A compound gear in a small servo turns on a fixed, hardened 2 mm pin at up to about 2,500 rpm; this part is its hub and its small gear. From its lower end, which rests on a brass face, the first 1.3 mm carries a plastic wheel that passes on 0.035 N m at stall. From 1.75 to 3.45 mm it drives a brass wheel of 41 teeth, module 0.3, 20 degrees, shift -0.4, at a centre distance of 7.81 mm, and the next gear on the pin begins at 3.90 mm. Grease is put in once, at assembly, for 50,000 servos a year.

The part is gear and bearing at once, with no room for a separate bush: the root circle is 2.79 mm and the pin 2 mm. Phosphor bronze runs well on a hardened pin, so the bore is simply reamed to 2.03 mm.

Eleven teeth fit the centre distance, shifted out by 0.4 to strengthen their roots and match the wheel. The lowest 1.3 mm of the blank is turned down to 3.3 mm, and the teeth are hobbed over the full length. The stumps key the plastic wheel: 0.035 N m at a radius of 1.5 mm is 23 N, spread over 3.6 mm² of flanks, or about 6 MPa.

At 3.85 mm long, the pinion keeps 0.05 mm of end float below the next gear.

The part in build123d (millimetres):

```python
"""First pinion."""

import math
from collections import namedtuple
from build123d import *

Gear = namedtuple("Gear", "module teeth shift backlash")
pressure_angle = 20
first_pinion = Gear(0.3, 11, 0.4, 0.02)
first_face = 1.3
first_length = 3.85
small_spigot = 3.3
bore_chamfer = 0.1
pin_play = 0.03
centre_pin = (2, 16)


def polar(radius, angle):
    return radius * math.cos(math.radians(angle)), radius * math.sin(math.radians(angle))


def level(z):
    return Plane.XY.offset(z)


def tip_d(gear):
    return gear.module * (gear.teeth + 2 + 2 * gear.shift)


def root_d(gear):
    return gear.module * (gear.teeth - 2.5 + 2 * gear.shift)


def toothed(gear, outside=None):
    """Involute teeth with round roots and one tooth on +X; outside cuts them short."""
    angle, pitch = math.radians(pressure_angle), gear.module * gear.teeth / 2
    base, root, tip = pitch * math.cos(angle), root_d(gear) / 2, (outside or tip_d(gear)) / 2
    thickness = gear.module * (math.pi / 2 + 2 * gear.shift * math.tan(angle)) - gear.backlash

    def half_tooth(radius):
        roll = math.acos(min(1, base / radius))
        return math.degrees(thickness / (2 * pitch) + math.tan(angle) - angle - math.tan(roll) + roll)

    foot = root + 0.3 * gear.module
    radii, step, edges = [foot + (tip - foot) * k / 5 for k in range(6)], 360 / gear.teeth, []
    for middle in (k * step for k in range(gear.teeth)):
        rising = [Vector(polar(r, middle - half_tooth(r))) for r in radii]
        falling = [Vector(polar(r, middle + half_tooth(r))) for r in reversed(radii)]
        edges += [
            Edge.make_spline(rising),
            Edge.make_three_point_arc(rising[-1], polar(tip, middle), falling[0]),
            Edge.make_spline(falling),
            Edge.make_three_point_arc(falling[-1], polar(root, middle + step / 2), polar(foot, middle + step - half_tooth(foot))),
        ]
    return Face(Wire(edges))


def bore(d, z_from, z_to, mouth=0, taper=0):
    """A round body or hole along Z. As a hole it may have a lead-in of mouth at z_from, and narrow from there by taper degrees."""
    way, end = math.copysign(1, z_to - z_from), d / 2 - abs(z_to - z_from) * math.tan(math.radians(taper))
    with BuildPart() as cutter:
        with BuildSketch(Plane.XZ):
            entry = [(d / 2 + mouth, z_from), (d / 2, z_from + way * mouth)] if mouth else [(d / 2, z_from)]
            Polygon((0, z_from), *entry, (end, z_to), (0, z_to), align=None)
        revolve(axis=Axis.Z)
    return cutter.part


gear = first_pinion
length = first_length
hole = centre_pin[0] + pin_play
spigot = small_spigot
spigot_from = 0
spigot_to = first_face
mouth = None

with BuildPart() as part:
    extrude(toothed(gear), length, dir=(0, 0, 1))
    if spigot:
        with BuildSketch(level(spigot_from)):
            Circle(tip_d(gear))
            Circle(spigot / 2, mode=Mode.SUBTRACT)
        extrude(amount=spigot_to - spigot_from, mode=Mode.SUBTRACT)
    add(bore(hole, 0, length), mode=Mode.SUBTRACT)
    if mouth:
        add(bore(mouth[0], 0, mouth[1], bore_chamfer), mode=Mode.SUBTRACT)

result = part.part
```
